Design the 10 L liquid tank of a spraying drone. Origin: the drone's centre on the ground, y forward.

- It sits on the leg clamps by flat seats at z = 298, held by four M6 screws from below at (±119, ±56). It ties the left and right legs together: landing pulls outward on each screw with up to 600 N.
- The legs, 18 mm across, pass at y = ±56. Their axes are at x = ±155 at z = 298 and lean in to ±128 at z = 380. Clamps surround them below the seats.
- A battery plate, 152 mm wide and reaching from y = -134 to 124, goes on top at z = 362, with M4 screws at (±54, -120) and (±54, 112). Two straps, 20 mm wide, pass under it at y = ±66 and round the battery, which is 140 mm wide.
- Underneath, at z = 220, M4 screws hold a pump at (±33, -80) and (±33, -6), a flow meter at (±22, -138) and a bracket at (±26, 110).
- A filler neck of 80 mm bore belongs at y = 208, an outlet of 24 mm bore at y = 50. It must drain fully.
- Farm chemicals, sun. 2,000 a year.

HDPE resists farm chemicals and survives knocks. Against the sun it needs a UV stabiliser. Rotational moulding makes the hollow body in one piece with a cheap mould. It wants an even wall and round edges, so the wall is 3 mm and the main edges have 9 mm radii.

The tank is widest at its waist, 272 mm at z = 310, where the mould parts. Four notches make room for the leg clamps, and their roofs are the seats at z = 298.

A 3 mm wall can't hold a screw. Pins in the mould therefore form blind wells, coated with plastic all round, for threaded inserts: eighteen for M4, six of them spare for accessories, and four deeper ones for M6.

Humps beside the battery and a raised snout in front add volume. Grooves in the deck let the straps pass. The floor falls at 2° from all four sides to a cone round the outlet, and lies 6 mm higher at the tail than at the cone. On a level floor each millimetre that stays is 0.03 L, and when the drone is tilted, part of it would run past the outlet to the low end. The four slopes meet in valleys that fall at 1.4°, so the tank drains fully on ground up to 1.4° off level; on steeper ground the drone's low side must be propped up. Solid pads 16 mm across round the floor's eight wells keep their mouths at z = 220. Holes of 84 and 28 mm are milled afterwards, to locate separate necks.

The model, in CadQuery:

```python
"""Tank."""

import math
import cadquery as cq

INSERT_L = {3: 6, 4: 6, 6: 12}  # by thread; an insert's seat is 1 wider than its thread
LEG_Y = 56
TANK_WALL, TANK_ROUND = 3, 9
TANK_KEEL, TANK_WAIST, TANK_DECK, TANK_SHOULDER, TANK_SNOUT, TANK_LEDGE = 220, 310, 362, 380, 385, 298
TANK_ROWS = ((TANK_KEEL + TANK_ROUND, 62, -152, 126, 16), (272, 124, -165, 152, 40), (TANK_WAIST, 127, -168, 155, 42),
             (TANK_DECK - TANK_ROUND, 110, -156, 140, 36))  # height, half width, tail, nose, corner; all inside the edge radius
SHOULDERS, SHOULDER_X = ((-116, -42), (34, 102)), (90, 102)  # the humps on both sides of the battery
SNOUT, SNOUT_BACK = ((74, 118), (51, 226), (36, 249), (13, 260)), 144
NECK_Y = 208
SUMP_Y = 50
SUMP_D = 40
SUMP_TOP = TANK_KEEL - 12
FLOOR_FALL, FLOOR_PAD = 2, 16  # the floor's slope to the outlet, in degrees, and the pads round its wells
NECK_BORE, SUMP_BORE = 80, 24
SPIGOT_WALL = 2
TANK_SCREW_X, TANK_NOTCH = 119, (102, 19)  # the tank sits on its clamps by the ledges of four notches
SEAT_FLOOR = 2.5  # an insert's seat is so much deeper than the insert
SHOULDER_INSERTS, SNOUT_INSERT = (-98, 80), (40, 154)  # for accessories
PLATE_SCREWS = ((-54, -120), (54, -120), (-54, 112), (54, 112))
BATTERY = (140, 212, 80)
STRAP_Y = (-66, 66)
STRAP_W = 20
PUMP_Y = -52
PUMP_FEET = ((-33, -28), (33, -28), (-33, 46), (33, 46))
METER_Y = -138
METER_FEET = ((-22, 0), (22, 0))
BRACKET_SCREWS = ((-26, 110), (26, 110))


def tan(degrees):
    return math.tan(math.radians(degrees))


def both_sides(points):
    """A closed outline from its +x half, given from tail to nose."""
    return [*points, *((-x, y) for x, y in reversed(points))]


def inset(points, by):
    """An anticlockwise polygon with all its edges moved inward."""
    out = []
    for a, b, c in zip([points[-1], *points], points, [*points[1:], points[0]]):
        m, n = (cq.Vector(p[1] - q[1], q[0] - p[0], 0).normalized() for p, q in ((a, b), (b, c)))
        shift = (m + n) * (by / (1 + m.dot(n)))
        out.append((b[0] + shift.x, b[1] + shift.y))
    return out


def faceted(rings):
    """A solid of plane facets through polygons (points, z) whose edges are parallel."""
    rings = [[cq.Vector(x, y, z) for x, y in points] for points, z in rings]
    sides = [[a[i - 1], a[i], b[i], b[i - 1]] for a, b in zip(rings, rings[1:]) for i in range(len(a))]
    faces = [cq.Face.makeFromWires(cq.Wire.makePolygon(corners, close=True)) for corners in (rings[0][::-1], *sides, rings[-1])]
    return cq.Solid.makeSolid(cq.Shell.makeShell(faces))


def stepped(outline, steps):
    """An outline, moved inward by so much at each height."""
    return faceted([(inset(outline, by), z) for by, z in sorted(steps, key=lambda step: step[1])])


def trimmed(core, start, way):
    """What lies on the side of a plane that its normal points to."""
    waste = cq.Workplane(cq.Plane(start, normal=way)).rect(2000, 2000).extrude(-1000)
    return core.cut(waste.val()).Solids()[0]


TANK_SCREWS = [(side * TANK_SCREW_X, side * y) for side in (1, -1) for y in (-LEG_Y, LEG_Y)]
PUMP_SCREWS = [(x, PUMP_Y + y) for x, y in PUMP_FEET]
METER_SCREWS = [(x, METER_Y + y) for x, y in METER_FEET]
TOP_INSERTS = [*((x, y, TANK_DECK) for x, y in PLATE_SCREWS), *((side * SNOUT_INSERT[0], SNOUT_INSERT[1], TANK_SNOUT) for side in (1, -1)),
               *((side * sum(SHOULDER_X) / 2, y, TANK_SHOULDER) for side in (1, -1) for y in SHOULDER_INSERTS)]
TANK_INSERTS = [*((at, 1) for at in TOP_INSERTS),
                *(((x, y, TANK_KEEL), -1) for x, y in (*PUMP_SCREWS, *METER_SCREWS, *BRACKET_SCREWS))]  # M4: mouth, and the way it faces
CLAMP_INSERTS = [((x, y, TANK_LEDGE), -1) for x, y in TANK_SCREWS]  # M6: they tie the two leg frames together, with up to 600 N each


def rounded(core, by):
    """A solid grown by a distance, with round edges and corners."""
    shells = core.shell([], by).Shells()
    return cq.Solid.makeSolid(max(shells, key=lambda shell: shell.BoundingBox().DiagonalLength))


def tank_skin(wall=0):
    """The tank's outer body or, with wall, the room inside it."""
    r, (notch_x, notch_half) = TANK_ROUND, TANK_NOTCH
    hull = faceted([(both_sides([(w - c, y0), (w, y0 + c), (w, y1 - c), (w - c, y1)]), z) for z, w, y0, y1, c in TANK_ROWS])
    for x, y in ((1, 0), (-1, 0), (0, 1), (0, -1)):  # the floor falls to the outlet from all sides
        start = (x * SUMP_BORE / 2, SUMP_Y + y * SUMP_BORE / 2, TANK_KEEL + r)
        hull = trimmed(hull, start, (-x * tan(FLOOR_FALL), -y * tan(FLOOR_FALL), 1))
    snout = stepped(both_sides(SNOUT), ((4, 236), (0, TANK_WAIST), (5, TANK_SNOUT - r)))
    snout = trimmed(snout, (0, SNOUT[-1][1], TANK_WAIST - 6), (0, -1, 2))
    snout = trimmed(snout, (0, SNOUT_BACK, TANK_SNOUT - r), (0, 5, -1))
    (x0, x1), low, high = SHOULDER_X, TANK_WAIST + 18, TANK_SHOULDER - r
    lumps = [faceted([([(x0 - 3, y0 - 8), (x1 + 15, y0 - 8), (x1 + 15, y1 + 8), (x0 - 3, y1 + 8)], low),
                      ([(x0, y0), (x1, y0), (x1, y1), (x0, y1)], high)])
             for y0, y1 in SHOULDERS]
    lumps = [rounded(lump, r - wall) for lump in lumps]
    solids = [rounded(snout, r - wall), *lumps, *(lump.mirror("YZ") for lump in lumps)]
    notch = stepped([(notch_x, -notch_half), (180, -notch_half), (180, notch_half), (notch_x, notch_half)],
                    ((-4 - wall, 210), (-wall, TANK_LEDGE + wall)))
    notch = notch.fillet(6 + wall, notch.Edges())
    reach = BATTERY[0] / 2 + 2
    groove = rounded(cq.Solid.makeBox(2 * reach, STRAP_W, 26.5, cq.Vector(-reach, -STRAP_W / 2, TANK_DECK + 3.5)), 6 + wall)

    skin = cq.Workplane(obj=rounded(hull, r - wall).fuse(*solids).clean())
    foot, ease = SUMP_D / 2 + 1, 0.42 * wall
    sump = (
        cq.Workplane("XZ", origin=(0, SUMP_Y, 0))
        .polyline([(0, SUMP_TOP + wall), (foot - ease, SUMP_TOP + wall), (foot + 17 - ease, TANK_KEEL + 5 + wall), (0, TANK_KEEL + 5 + wall)])
        .close()
        .revolve(360, (0, 0, 0), (0, 1, 0))
    )
    skin = skin.union(sump)
    if not wall:  # solid pads bring the mouths of the floor's wells to one level
        pads = [cq.Solid.makeCone(FLOOR_PAD / 2, FLOOR_PAD / 2 + r * tan(2), r, cq.Vector(*at)) for at, way in TANK_INSERTS if way < 0]
        skin = skin.union(cq.Compound.makeCompound(pads))
    notches = [notch.moved(cq.Location((0, 0, 0), (0, 0, 1), angle) * cq.Location((0, y, 0))) for angle in (0, 180) for y in (-LEG_Y, LEG_Y)]
    skin = skin.cut(cq.Compound.makeCompound(notches))
    skin = skin.cut(cq.Compound.makeCompound([groove.moved(cq.Location((0, y, 0))) for y in STRAP_Y]))
    for (x, y, z), way, d in (*((*seat, 4) for seat in TANK_INSERTS), *((*seat, 6) for seat in CLAMP_INSERTS)):  # the plastic coats each pin
        pin = (
            cq.Workplane(origin=(x, y, z + way))
            .circle((d + 1) / 2 + wall)
            .extrude(-way * (1 + INSERT_L[d] + SEAT_FLOOR + wall))
        )
        if wall:
            pin = pin.faces("<Z" if way > 0 else ">Z").edges().fillet(wall - 0.1)
        skin = skin.cut(pin)
    return skin


def neck_hole(bore):
    return bore + 2 * SPIGOT_WALL


def make_tank():
    tank = tank_skin().cut(tank_skin(TANK_WALL))
    for y, z, bore in ((NECK_Y, TANK_SNOUT, NECK_BORE), (SUMP_Y, SUMP_TOP, SUMP_BORE)):
        tank = tank.cut(cq.Workplane(origin=(0, y, z)).circle(neck_hole(bore) / 2).extrude(2 * TANK_WALL, both=True))
    return tank


result = make_tank()
```
